Datum: the drive block's outer face on the screw axis; x runs outward, y across, z up.

- Job: hold a servo in line with a ball screw and enclose the coupling between them.
- Drive block: 41 mm H7 recess, free for 3.6 mm of depth outside 24 mm diameter; M4 threads at y, z = ±17.5; a 4 mm dowel at y = 26 standing out 5 mm.
- Coupling: 32 mm diameter, x = 7 to 42. Its clamp screws, at x = 11.5 and 37.5, are tightened from above.
- A clear plate, 47 × 47 × 2 mm with 4 mm corners, closes that access flush. Its M3 screws sit on a 39 mm square.
- Servo: 60 mm flange at x = 54, 50 mm pilot, four M5 on a 70 mm circle; up to 3.8 N m.
- The machine plate lies 30 mm below the axis.
- Workshop dust. 1,200 pieces a year.

Alignment matters more than strength at 3.8 N m. The screw-side spigot and the motor pilot must share one axis, and a block milled from 6061-T6 square bar gives that without a casting tool.

The spigot is 40.97 mm across and 2.5 mm long, which centres it in the recess and stays clear of what lies below. The 50 mm pilot seat is 3.5 mm deep. Between them a 40 mm bore leaves 4 mm round the coupling and ends at a 5 mm wall with a 36 mm hole.

The M4 screws clamp that wall. Their heads go down 7.5 mm holes from the motor side, so they need no outside flange. The block is 62 mm wide and 59 mm high, which keeps it 0.5 mm above the machine plate.

On top, a 34 × 37 mm opening spans both clamp screws. A 2 mm recess round it takes the clear plate with 0.2 mm of play.

CAD program (FreeCAD, mm):

```python
"""Motor bracket."""

import math
import FreeCAD as App
import Part
from FreeCAD import Vector

PITCH = {3: 0.5, 4: 0.7, 5: 0.8, 6: 1}  # ISO 261 coarse
CLEARANCE = {3: 3.4, 4: 4.5, 5: 5.5}  # ISO 273 medium
LEAD_IN = 0.5
DOWEL_D = 4
DOWEL_IN = 7
DOWEL_SLIP_D, DOWEL_HOLE = DOWEL_D + 0.02, DOWEL_IN + 1  # F7, so that the bracket slips off the drive block's dowel
RECESS_D = 41
BRACKET_L, BRACKET_W, BRACKET_H, BRACKET_EDGE = 54, 62, 59, 1.5
BRACKET_BORE = 40
BRACKET_WALL, BRACKET_WALL_BORE = 5, 36
SPIGOT_D, SPIGOT_L = RECESS_D - 0.03, 2.5
PILOT_D, PILOT_DEEP = 50, 3.5  # H7, for a 60 mm servo flange
MOTOR_PCD = 70  # four M5, for a 60 mm servo flange
MOTOR_THREAD = 9
MOTOR_HOLES = [(MOTOR_PCD / 2 * math.cos(math.radians(a)), MOTOR_PCD / 2 * math.sin(math.radians(a))) for a in (45, 135, 225, 315)]
BRACKET_SCREWS = [(17.5 * a, 17.5 * b) for a, b in ((1, 1), (-1, 1), (-1, -1), (1, -1))]
ACCESS_D = 7.5  # lets the M4 heads down to the rear wall
BRACKET_DOWEL_Y = 26
WINDOW_X, WINDOW_W, WINDOW_T, WINDOW_R, WINDOW_PLAY = 26, 47, 2, 4, 0.2
WINDOW_SCREWS = [(19.5 * a, 19.5 * b) for a, b in ((1, 1), (-1, 1), (-1, -1), (1, -1))]
WINDOW_THREAD, WINDOW_DRILL = 9.5, 10.5
OPENING_L, OPENING_W, OPENING_R, OPENING_Z = 34, 37, 3.5, 6
X, DOWN = Vector(1, 0, 0), Vector(0, 0, -1)


def both_sides(half):
    """The corners of one half, followed by their mirror images."""
    return half + [(-c[0], *c[1:]) for c in reversed(half)]


def drill_depth(size, thread):
    return thread + 3 * PITCH[size]


def stepped_hole(place, way, d, deep, wide_d, wide_deep):
    """A hole from place along way, wider down to wide_deep."""
    wide = Part.makeCylinder(wide_d / 2, wide_deep, place, way)
    return wide.fuse(Part.makeCylinder(d / 2, deep, place, way))


def tapped_hole(size, thread, place, way):
    return stepped_hole(place, way, size - PITCH[size], drill_depth(size, thread), size, thread)


def seat(d, deep, x):
    """A flat-bottomed bore with a lead-in."""
    bore = Part.makeCylinder(d / 2, deep, Vector(x - deep, 0, 0), X)
    return bore.fuse(Part.makeCone(d / 2, d / 2 + LEAD_IN, LEAD_IN, Vector(x - LEAD_IN, 0, 0), X))


def rounded_pocket(length, width, radius, bottom, top):
    """A pocket centred on the window, with rounded corners."""
    box = Part.makeBox(length, width, top - bottom, Vector(WINDOW_X - length / 2, -width / 2, bottom))
    upright = [e for e in box.Edges if abs(e.CenterOfMass.z - (bottom + top) / 2) < 1e-4]
    return box.makeFillet(radius, upright)


def bracket_corners():
    y, z, e = BRACKET_W / 2, BRACKET_H / 2, BRACKET_EDGE
    return both_sides([(y - e, -z), (y, e - z), (y, z - e), (y - e, z)])


top = BRACKET_H / 2
points = [Vector(0, y, z) for y, z in bracket_corners()]
bracket = Part.Face(Part.makePolygon(points + points[:1])).extrude(X * BRACKET_L)
bracket = bracket.fuse(Part.makeCylinder(SPIGOT_D / 2, SPIGOT_L, Vector(-SPIGOT_L, 0, 0), X)).removeSplitter()
ends = [e for e in bracket.Edges if e.CenterOfMass.x > BRACKET_L - 1e-4 or e.CenterOfMass.x < -SPIGOT_L + 1e-4]
bracket = bracket.makeChamfer(LEAD_IN, ends)

through = BRACKET_L + SPIGOT_L
cuts = [
    stepped_hole(Vector(BRACKET_L, 0, 0), -X, BRACKET_WALL_BORE, through, BRACKET_BORE, BRACKET_L - BRACKET_WALL),
    seat(PILOT_D, PILOT_DEEP, BRACKET_L),
]
for y, z in BRACKET_SCREWS:
    cuts.append(stepped_hole(Vector(BRACKET_L, y, z), -X, CLEARANCE[4], through, ACCESS_D, BRACKET_L - BRACKET_WALL))
for y, z in MOTOR_HOLES:
    cuts.append(tapped_hole(5, MOTOR_THREAD, Vector(BRACKET_L, y, z), -X))
cuts.append(Part.makeCylinder(DOWEL_SLIP_D / 2, DOWEL_HOLE, Vector(0, BRACKET_DOWEL_Y, 0), X))

# the window lies flush in this recess
recess_w = WINDOW_W + 2 * WINDOW_PLAY
cuts.append(rounded_pocket(recess_w, recess_w, WINDOW_R + WINDOW_PLAY, top - WINDOW_T, top))
cuts.append(rounded_pocket(OPENING_L, OPENING_W, OPENING_R, OPENING_Z, top))
for x, y in WINDOW_SCREWS:
    cuts.append(stepped_hole(Vector(WINDOW_X + x, y, top - WINDOW_T), DOWN, 3 - PITCH[3], WINDOW_DRILL, 3, WINDOW_THREAD))

for tool in cuts:
    bracket = bracket.cut(tool)

result = bracket.removeSplitter()
Part.show(result)
```
